- Front half of a tracked robot's body. It carries the deck, two track units, their servos, circuit boards and the battery's front end.
- Datum: floor, midway between the axles; x forward, z up, mm.
- The rear half meets it at x -8; the deck lies on it at z 114.
- Two bumpers lie on its front at x 156, with M3 screws at y ±28, z 88. Leads pass through the front wall's top edge, 22 wide round y -17.
- Track plates lie on its sides at y ±108, with M3 screws at (x, z) = (32, 49), (32, 88) and (125, 75). Heads of the screws in the plates' spacer and road axle, 5.5 across and 3 high, stand out of them toward the hull at (41, 54) and (0, 31).
- Drive axis: x 100, z 53.8. A coupling and a ring of screw heads, 33.5 across, pass through each side.
- Each servo's underside is at z 39.6, with M2.5 threads at x 72 and 96, y ±54 and ±66. Stall torque is 3.8 N·m.
- The belts' outside radius is 53.8 round that axis. They must meet low steps first, and 25 must stay clear below.
- M6 eyes: towing, y ±97, z 82.5, 280 N forward; lifting, x 4, y -11, 110 N up.
- Ten a year.

Ten a year doesn't pay for a mould, and the job needs many bosses, so it is one PETG print, floor down, with 2 mm walls.

The floor's underside is at z 34. A vertical front wall at x 156 would stand 2 mm ahead of the belts, so its foot is raked back 14 mm over 28 mm of height. The belts then lead up to about 57 mm.

Each servo stands on a pad that runs into the front and side walls. Its screws are 24 mm apart along the robot, so stall puts 3.8 / 0.024 = 158 N on a pair.

At the tow eyes the wall is thickened to 7 mm. Two gussets lead the pull into the side wall. A 12 mm washer presses there with 280 / 79 = 3.5 MPa.

The lift eye's boss has side slots for a washer and a locknut, and a 4 mm rib down to the floor. The bosses that hang under the deck slope at 45° underneath, to print cleanly.

CAD program (CadQuery, mm):

```python
"""Front hull."""

import math
import cadquery as cq

CLEAR = {2: 2.4, 2.5: 2.9, 3: 3.4, 4: 4.5, 6: 6.6}  # ISO 273 medium
INSERT_L = {2: 3, 2.5: 4, 3: 4}  # heat-set inserts, in holes of d + 1
NUTS = {2.5: (5, 2), 3: (5.5, 2.4), 4: (7, 3.2), 6: (10, 5.2)}  # across flats, height
LOCKNUT_H = {2.5: 2.75, 3: 4, 4: 5, 6: 7}
SERVO_W = 28.5
SERVO_TAIL = 35.25
SERVO_SIDE_HOLES = [(y, z) for z in (-6, 6) for y in (-4, -28)]  # M2.5, both sides
HORN_FACE = 19
BELT_PITCH, BELT_CORE = 9.525, 0.76
TOOTH_H = 1.9
WHEEL_TEETH, RUN_TEETH = 34, 21
PITCH_R = WHEEL_TEETH * BELT_PITCH / (2 * math.pi)
WHEELBASE = RUN_TEETH * BELT_PITCH
BELT_T = BELT_CORE + 2 * TOOTH_H
AXLE_X, AXLE_Z = WHEELBASE / 2, PITCH_R + BELT_T / 2
TRACK_Y, TRACK_GAP = 127, 34  # middle of the track, room between its plates
PLATE_T = 2
PLATE_OUT = TRACK_GAP / 2 + PLATE_T
PLATE_MOUNTS = [(x, z) for x in (-32, 32) for z in (34, -5)]  # from the middle of the axles
PLATE_END_MOUNTS = [(x, 21) for x in (-125, 125)]
SPACER_X = 41
HOUSING_D = 35
DRIVE_HORN_Y = 79  # face of a track servo's horn
DECK_Z = 116
DECK_T = 2
HULL_SCREWS = [(147, -45), (147, 97)]
LIFT_EYE, LIFT_EYE_RISE = (4, -11), 18.5
LIFT_WASHER, LIFT_WASHER_DEEP, NUT_TRAP_PLAY = (6.4, 18, 1.6), 8, 0.3  # the eye's locknut and ISO 7093 washer lie in slots under the deck
LIFT_BOSS_W, LIFT_BOSS_H, LIFT_RIB_T = 22, 20, 4
CABLE_SLOT = (156, -17)
CABLE_SLOT_W = 22
HULL_X, HULL_SPLIT_X, HULL_Z, WALL = (-135, 156), -8, 34, 2
HULL_Y, HULL_TOP = TRACK_Y - PLATE_OUT, DECK_Z - DECK_T
FLOOR_Z = HULL_Z + WALL
HULL_RAKE = (14, 28)  # length and height: the front wall's foot stays inside the belts' arc, so that they meet a step first
HULL_BOLTS = [(-98, 46.5), (-98, 70.5), (-45, 103.5), (-20, 46.5), (98, 46.5), (98, 103.5)]
BULKHEAD_WINDOWS, BULKHEAD_WINDOW_Z, BULKHEAD_WINDOW_R = [(-58, -22), (0, 40)], (52, 102), 6
BOSS_D, SIDE_BOSS_T, CORBEL_W = 9, 5.2, 10
BUMPER_SCREW = (28, 88)  # y, z
TOW_EYE = (97, 82.5)  # y, z
TOW_PAD_T, TOW_PAD_W, TOW_PAD_H, TOW_GUSSET_L, TOW_GUSSET_T = 5, 22, 19, 23, 3  # inside the hull
SERVO_PAD_W = 22
EYE_SHANK = 40
BATTERY_X, BATTERY_Y, BATTERY_Z = (-86, 55), (-102.5, -66.5), (78, 122)
BATTERY_LEDGE = 7
BATTERY_WALL_TOP = 104
SLOT_PLAY = 0.6
BOARD_BOSS_D = 7.5
BOARD_HOLE_DEEP = 6
BOARD_Z, COMPUTER_Z = FLOOR_Z + 6, FLOOR_Z + 18  # the computer stands high, so that its plugs pass over the power board
POWER_AT = (29, 52)
POWER_HOLES = (54, 88)
COMPUTER_AT = (100, -12)
COMPUTER_HOLES = (58, 49)
COMPUTER_HOLES_X = 10
ADAPTER_AT, ADAPTER_SIZE = (28, -51), (18, 36, 15)
MODULE_EAR = 4.5
FOAM_GAP = 2
UP, DOWN, FORE, AFT = (0, 0, 1), (0, 0, -1), (1, 0, 0), (-1, 0, 0)
SIDES = (-1, 1)  # right, left


def both_sides(points):
    return [(x, s * y) for s in SIDES for x, y in points]


def symmetric(half):
    """A closed outline from its half on the left of the x axis."""
    return half + [(x, -y) for x, y in reversed(half) if y]


def around(centre, points):
    return [(centre[0] + x, centre[1] + y) for x, y in points]


def corners(size):
    return [(sx * size[0] / 2, sx * sy * size[1] / 2) for sx in SIDES for sy in SIDES]


def span(middle, size):
    return middle - size / 2, middle + size / 2


def grown(ends, by):
    return ends[0] - by, ends[1] + by


def seat(point, way=UP):
    """A place on a face, with z pointing out of it."""
    return cq.Plane(origin=point, normal=way)


def seats(points, z, way=UP):
    return [seat((x, y, z), way) for x, y in points]


def block(xs, ys, zs):
    return (
        cq.Workplane("XY", origin=(sum(xs) / 2, sum(ys) / 2, min(zs)))
        .rect(abs(xs[1] - xs[0]), abs(ys[1] - ys[0]))
        .extrude(abs(zs[1] - zs[0]))
    )


def prism(workplane, points, amount):
    return workplane.polyline(points).close().extrude(amount)


def cylinders(places, d, depth):
    """Bosses or bores that go down from their places."""
    return cq.Workplane().newObject([cq.Solid.makeCylinder(d / 2, depth, place.origin, -place.zDir) for place in places])


def insert_holes(places, size, depth=None):
    return cylinders(places, size + 1, depth or INSERT_L[size] + size)


def corbel(point, toward, reach, deep, width=CORBEL_W):
    """A boss that hangs on a wall under the deck; its underside slopes at 45 degrees for printing."""
    plane = cq.Plane((*point, HULL_TOP), toward, cq.Vector(toward).cross(cq.Vector(UP)))
    outline = [(-width / 2, 0), (-width / 2, -deep), (reach, -deep - reach - width / 2), (reach, 0)]
    return prism(cq.Workplane(plane).workplane(offset=-width / 2), outline, width)


BATTERY_SLOT = grown(BATTERY_X, SLOT_PLAY), grown(BATTERY_Y, SLOT_PLAY)
DRIVE_SERVO_Y = DRIVE_HORN_Y - HORN_FACE
DRIVE_SERVO_SCREWS = [(AXLE_X + y, DRIVE_SERVO_Y + z) for y, z in SERVO_SIDE_HOLES]
POWER_SCREWS = around(POWER_AT, corners(POWER_HOLES))
COMPUTER_SCREWS = around((COMPUTER_AT[0] + COMPUTER_HOLES_X, COMPUTER_AT[1]), corners(COMPUTER_HOLES))


def ears(size):
    return [(0, s * (size[1] / 2 + MODULE_EAR)) for s in SIDES]


ADAPTER_SCREWS = around(ADAPTER_AT, [(y, x) for x, y in ears(ADAPTER_SIZE)])
FRONT_BOSSES = seats(POWER_SCREWS + ADAPTER_SCREWS, BOARD_Z) + seats(COMPUTER_SCREWS, COMPUTER_Z)
LIFT_SEAT = cq.Plane((*LIFT_EYE, HULL_TOP - LIFT_WASHER_DEEP), FORE, DOWN)
LIFT_NUT = cq.Plane((*LIFT_EYE, HULL_TOP - LIFT_WASHER_DEEP - LIFT_WASHER[2]), FORE, DOWN)


def side_seats(points, s):
    """Places on the hull's side, from the middle of the axles."""
    return [seat((x, s * HULL_Y, AXLE_Z + z), (0, s, 0)) for x, z in points]


def side_mounts(xs):
    return [(x, z) for x, z in PLATE_MOUNTS + PLATE_END_MOUNTS if xs[0] < x < xs[1]]


def battery_end(hull, x, way):
    """An end wall for the battery, which lies that way from it on a ledge and between two cheeks."""
    ledge, far = x + way * BATTERY_LEDGE, BATTERY_SLOT[1][1] + 2 * WALL
    side = [(x - way * WALL, FLOOR_Z), (x, FLOOR_Z), (x, BATTERY_Z[0] - WALL - BATTERY_LEDGE), (ledge, BATTERY_Z[0] - WALL), (ledge, BATTERY_WALL_TOP),
            (x - way * WALL, BATTERY_WALL_TOP)]
    lead_in = [(x, BATTERY_WALL_TOP - 4), (x, BATTERY_WALL_TOP), (x - way, BATTERY_WALL_TOP)]
    return (
        hull.union(prism(cq.Workplane("XZ", origin=(0, far, 0)), side, HULL_Y + far))
        .cut(block((x, ledge), BATTERY_SLOT[1], (BATTERY_Z[0], HULL_TOP)))
        .cut(prism(cq.Workplane("XZ", origin=(0, far, 0)), lead_in, HULL_Y - WALL + far))
    )


def hull_tub(xs, bosses):
    """What both halves have: walls, bulkhead, bosses for the track plates and for the boards."""
    ys = span(0, 2 * HULL_Y)
    room = block(grown(xs, -WALL), grown(ys, -WALL), (FLOOR_Z, HULL_TOP)).edges("|Z").fillet(3)
    tub = block(xs, ys, (HULL_Z, HULL_TOP)).cut(room)
    for s in SIDES:
        mounts = side_seats(side_mounts(xs), s)
        tub = tub.union(cylinders(mounts, BOSS_D, SIDE_BOSS_T)).cut(insert_holes(mounts, 3, SIDE_BOSS_T))
        spacers = side_seats([(x, 0) for x in (-SPACER_X, SPACER_X) if xs[0] < x < xs[1]], s)
        tub = tub.cut(cylinders(spacers, 7, SIDE_BOSS_T))  # heads of the spacers' screws
    tub = tub.cut(block(*BATTERY_SLOT, (BATTERY_Z[0], HULL_TOP)))
    low, high = BULKHEAD_WINDOW_Z
    for y0, y1 in BULKHEAD_WINDOWS:  # gabled, to print without support
        eaves = high - (y1 - y0) / 2
        gable = [(y0, low), (y1, low), (y1, eaves), ((y0 + y1) / 2, high), (y0, eaves)]
        window = prism(cq.Workplane("YZ", origin=(HULL_SPLIT_X, 0, 0)), gable, WALL)
        tub = tub.cut(window.edges("|X").fillet(BULKHEAD_WINDOW_R))
    tub = tub.cut(cylinders([seat((HULL_SPLIT_X + WALL, y, z), FORE) for y, z in HULL_BOLTS], CLEAR[3], 2 * WALL))
    for place in bosses:
        tub = tub.union(cylinders([place], BOARD_BOSS_D, place.origin.z - FLOOR_Z))
    return tub.cut(insert_holes(bosses, 2.5, BOARD_HOLE_DEEP))


def lengthwise(part):
    """A piece that spans the robot has its long side on its own x axis, as it lies on the printer's bed."""
    return part.rotate((0, 0, 0), (0, 0, 1), -90)


hull = hull_tub((HULL_SPLIT_X, HULL_X[1]), FRONT_BOSSES)
hull = battery_end(hull, BATTERY_X[1] + FOAM_GAP, -1)
front, side, (low, high) = HULL_X[1] - WALL, HULL_Y - WALL, span(TOW_EYE[1], TOW_PAD_H)
for s in SIDES:
    # The servo's pad runs into two walls, which take its torque
    hull = hull.union(
        block((AXLE_X - SERVO_TAIL, front + 1), (s * (DRIVE_SERVO_Y - SERVO_PAD_W / 2), s * (side + 1)), (FLOOR_Z, AXLE_Z - SERVO_W / 2))
    )
    hull = hull.cut(cylinders(side_seats([(AXLE_X, 0)], s), HOUSING_D, 2 * WALL))  # passes the coupling's hub and the screws of the bearing housing
    # The tow eye's pad hangs on two gussets, which lead the pull into the side wall
    hull = hull.union(block((front - TOW_PAD_T, front), (s * (side - TOW_PAD_W), s * side), (low, high)))
    gusset = [(front, side), (front, side - TOW_PAD_W), (front - TOW_PAD_T, side - TOW_PAD_W), (front - TOW_GUSSET_L, side - WALL),
              (front - TOW_GUSSET_L, side)]
    for z in (low - TOW_GUSSET_T, high):
        hull = hull.union(prism(cq.Workplane("XY", origin=(0, 0, z)), [(x, s * y) for x, y in gusset], TOW_GUSSET_T))
    hull = hull.cut(cylinders([seat((HULL_X[1], s * TOW_EYE[0], TOW_EYE[1]), FORE)], CLEAR[6], WALL + TOW_PAD_T))
    hull = hull.cut(cylinders([seat((HULL_X[1], s * BUMPER_SCREW[0], BUMPER_SCREW[1]), FORE)], CLEAR[3], WALL))
hull = hull.cut(cylinders(seats(both_sides(DRIVE_SERVO_SCREWS), HULL_Z, DOWN), CLEAR[2.5], AXLE_Z - HULL_Z))
for x, y in HULL_SCREWS:
    hull = hull.union(corbel((x, y), FORE, HULL_X[1] - WALL - x, 8))
hull = hull.cut(insert_holes(seats(HULL_SCREWS, HULL_TOP), 3))
hull = hull.union(corbel(LIFT_EYE, AFT, LIFT_EYE[0] - HULL_SPLIT_X - WALL, LIFT_BOSS_H, LIFT_BOSS_W))
hull = hull.union(
    block((HULL_SPLIT_X + WALL, LIFT_EYE[0]), span(LIFT_EYE[1], LIFT_RIB_T), (FLOOR_Z, HULL_TOP))  # leads the eye's pull down to the floor
)
hull = hull.cut(cylinders(seats([LIFT_EYE], HULL_TOP), CLEAR[6], EYE_SHANK - LIFT_EYE_RISE))
flats, nut_h, washer_d, washer_t = (size + NUT_TRAP_PLAY for size in (NUTS[6][0], LOCKNUT_H[6], *LIFT_WASHER[1:]))
slot = (
    cq.Workplane(LIFT_SEAT)
    .moveTo(0, washer_d / 2)
    .threePointArc((-washer_d / 2, 0), (0, -washer_d / 2))
    .lineTo(LIFT_BOSS_W, -washer_d / 2)
    .lineTo(LIFT_BOSS_W, washer_d / 2)
    .close()
    .extrude(washer_t)
)
nut = symmetric([(-flats / math.sqrt(3), 0), (-flats / math.sqrt(12), flats / 2), (LIFT_BOSS_W, flats / 2)])
hull = hull.cut(slot).cut(prism(cq.Workplane(LIFT_NUT), nut, nut_h))
rake = [(HULL_X[1] - HULL_RAKE[0], HULL_Z), (HULL_X[1], HULL_Z), (HULL_X[1], HULL_Z + HULL_RAKE[1])]
back, up = (WALL * math.hypot(*HULL_RAKE) / size for size in reversed(HULL_RAKE))
raked_wall = [(rake[0][0] - back, HULL_Z), rake[1], (HULL_X[1], rake[2][1] + up)]
hull = hull.union(prism(cq.Workplane("XZ", origin=(0, HULL_Y, 0)), raked_wall, 2 * HULL_Y))  # the raked wall runs into floor and front wall
hull = hull.cut(prism(cq.Workplane("XZ", origin=(0, HULL_Y, 0)), rake, 2 * HULL_Y))
hull = hull.cut(block(span(HULL_X[1], 2 * WALL), span(CABLE_SLOT[1], CABLE_SLOT_W), (HULL_TOP - 16, HULL_TOP)))  # under the deck's cable slot

result = lengthwise(hull)
```
